A glass dome closes the front of an underwater camera housing. Something has to keep it in its seat on deck; at depth the water does that.

- The housing's front face is 188 mm across, with eight M4 threads, 11.5 mm deep, on a 168 mm circle. A hood slides over the outside, so 188 mm is the limit.
- The glass has a 158 mm rim, flush with that face. An O-ring round the rim seals it; its groove in the housing is open to the front, out to 161.7 mm diameter, and has to be covered. Its dome rises from 149.5 mm diameter at the face.
- A flat gasket, 158 x 150 mm and 1.2 mm thick, lies on the rim and should be squeezed to 1 mm.
- Nothing hard may press on the glass from the front.
- The lens is a wide-angle one.
- Sea water to 300 m; 40 a year.

Since water pressure seats the dome, this ring only has to press the gasket evenly and keep the O-ring in its groove. It is turned from thick 6061-T6 tube and anodised, 6 mm thick and 188 mm outside.

The underside is recessed by 1 mm out to 158.4 mm diameter; from there outward it is flat and covers the O-ring's groove. The ring bottoms on the housing, so the gasket always ends at 1 mm however hard the screws are turned. A 5 mm lip reaches in to a 150 mm bore and covers the glass's rim by 4 mm all round. The dome is 149.5 mm across at its base and narrows upward, so it stays clear of the metal.

A 2 mm chamfer on the bore's front edge takes metal out of the wide lens's view. Eight 4.5 mm holes take M4 x 16 screws, which leaves 10 mm in the threads.

The model, in CadQuery:

```python
"""Bezel."""

import cadquery as cq

CLEAR = {2: 2.4, 2.5: 2.9, 3: 3.4, 4: 4.5, 5: 5.5, 6: 6.6}
GASKET = 1
BARREL_D = 188
BEZEL_T = 6
BEZEL_PCD = 168
BEZEL_BORE = 150
MAIN_DOME_FLANGE = 158

r, recess = BARREL_D / 2, MAIN_DOME_FLANGE / 2 + 0.2
bezel = (
    cq.Workplane("XZ")
    .polyline([
        (recess, 0),
        (r, 0),
        (r, BEZEL_T - 0.5),
        (r - 0.5, BEZEL_T),
        (BEZEL_BORE / 2 + 2, BEZEL_T),
        (BEZEL_BORE / 2, BEZEL_T - 2),
        (BEZEL_BORE / 2, GASKET),
        (recess, GASKET),
    ])
    .close()
    .revolve(360, (0, 0), (0, 1))
    .faces(">Z")
    .workplane(origin=(0, 0, BEZEL_T))
    .polarArray(BEZEL_PCD / 2, 0, 360, 8)
    .hole(CLEAR[4])
)

result = bezel
```
